- Handle arm of a fly reel, with a knob at one end and a counterweight at the other, both 29.7 mm from the axis.
- Datum: the crank's seat on the spindle, an 8.95 mm shoulder. From it rises a 5.95 mm square with 1 mm corners, 1.7 mm high. An M4 screw with a 9.6 mm head clamps from the front and must bear on the crank, not on the square.
- Knob pin: 4 mm shank, its tail spread flush behind in a 6 mm countersink. The washer under the knob is 9.7 mm across.
- Counterweight: 10.5 mm across, held by an M2 countersunk screw from behind.
- The frame behind is 38.1 mm in radius; nothing should stick out past it to catch line.
- Load: 50 N on the knob, pushed towards the reel, or sideways 10.3 mm in front of the crank.
- Wet hands, bright finish; 1,500 a year, with no budget for press tools.

A push on the knob bends the arm most near the hub: 50 × 23.7 / (5.1 × 1.9²/6) = 390 MPa. Annealed stainless would stay bent, so the crank is hard-rolled 301 strip, 1.9 mm thick. Laser cutting needs no die. The square hole is then milled, the small holes drilled and the crank polished.

The thickness stands 0.2 mm above the spindle's square, so the screw clamps the crank. The hole is 6 mm with 0.8 mm corners, tighter than the square's 1 mm, so the flats drive and the corners stay clear.

The S-shaped arms narrow from about 5 mm at the hub to 3.7 mm beside the ends, where the bending is less. Round ends of 5.5 mm radius carry washer and counterweight fully. They reach 35.2 mm from the axis, inside the frame's outline.

Both countersinks are behind, so tail and screw head lie flush. The front edge has a 0.3 mm bevel for the fingers.

CAD program (FreeCAD, mm):

```python
"""Crank."""

import math

import FreeCAD as App
import Part
from FreeCAD import Vector

SLIP = 0.1
SCREW_HOLE = 2.2
SCREW_RECESS_D = 4.7
DRIVE_AF = 6
DRIVE_HOLE_R = 0.8
CRANK_R = 29.7
CRANK_T = 1.9
HUB_R = 5.7
END_R = 5.5
ARM_INNER = (53, 40, 36)  # where the edge leaves its circle in degrees, its radius, its rough sweep (only sets the arc's middle point; the edge ends at the other circle)
ARM_OUTER = (-73, 34, -49)
ARM_NECK_R, ARM_ROOT_R, CRANK_BEVEL = 2.5, 0.8, 0.3
RIVET_D = 4
RIVET_HEAD_D = 6


def polar(center, radius, degrees):
    """The point of a circle at an angle."""
    angle = math.radians(degrees)
    return (center[0] + radius * math.cos(angle), center[1] + radius * math.sin(angle))


def crossing(center, radius, other, other_radius, side):
    """Where two circles cross, on the given side of the line from center to other."""
    dx, dy = other[0] - center[0], other[1] - center[1]
    d = math.hypot(dx, dy)
    turn = math.acos((d**2 + radius**2 - other_radius**2) / (2 * d * radius))
    return polar(center, radius, math.degrees(math.atan2(dy, dx) + side * turn))


def crank_arm():
    """One sweep of the S: its inner edge leaves the hub, its outer edge the round end."""
    hub, end = (0, 0), (CRANK_R, 0)
    inner_way, inner_r, inner_sweep = ARM_INNER
    outer_way, outer_r, outer_sweep = ARM_OUTER
    inner_center = polar(hub, HUB_R + inner_r, inner_way)
    outer_center = polar(end, END_R - outer_r, outer_way)
    neck = crossing(end, END_R, inner_center, inner_r, 1)
    root = crossing(hub, HUB_R, outer_center, outer_r, -1)
    arcs = [
        (polar(inner_center, inner_r, inner_way + 180 + inner_sweep / 2), neck),
        (polar(end, END_R, 90), polar(end, END_R, outer_way)),
        (polar(outer_center, outer_r, outer_way + outer_sweep / 2), root),
        (polar(hub, HUB_R, -90), polar(hub, HUB_R, inner_way - 180)),
    ]
    return arcs, neck, root


def countersunk_hole(x, diameter, head_diameter):
    """A through hole at x with a 90 degree countersink in the bottom face."""
    head_r = head_diameter / 2
    hole = Part.makeCylinder(diameter / 2, CRANK_T, Vector(x, 0, 0))
    return hole.fuse(Part.makeCone(head_r, 0, head_r, Vector(x, 0, 0)))


arcs, neck, root = crank_arm()

outline = []
start = Vector(*polar((0, 0), HUB_R, ARM_INNER[0]), 0)
for s in (1, -1):
    for middle, end in arcs:
        stop = Vector(s * end[0], s * end[1], 0)
        outline.append(Part.Arc(start, Vector(s * middle[0], s * middle[1], 0), stop).toShape())
        start = stop
crank = Part.Face(Part.Wire(outline)).extrude(Vector(0, 0, CRANK_T))

for (x, y), radius in ((neck, ARM_NECK_R), (root, ARM_ROOT_R)):
    for s in (1, -1):
        corner = Vector(s * x, s * y, CRANK_T / 2)
        edge = min(crank.Edges, key=lambda e: e.CenterOfMass.distanceToPoint(corner))
        crank = crank.makeFillet(radius, [edge])

top = max(crank.Faces, key=lambda f: f.CenterOfMass.z)
crank = crank.makeChamfer(CRANK_BEVEL, top.Edges)

drive_hole = Part.makeBox(DRIVE_AF, DRIVE_AF, CRANK_T, Vector(-DRIVE_AF / 2, -DRIVE_AF / 2, 0))
upright = [e for e in drive_hole.Edges if abs(e.CenterOfMass.z - CRANK_T / 2) < 1e-6]
drive_hole = drive_hole.makeFillet(DRIVE_HOLE_R, upright)
crank = crank.cut(drive_hole)

crank = crank.cut(countersunk_hole(CRANK_R, SCREW_HOLE, SCREW_RECESS_D))
crank = crank.cut(countersunk_hole(-CRANK_R, RIVET_D + SLIP, RIVET_HEAD_D))

result = crank
Part.show(result)
```
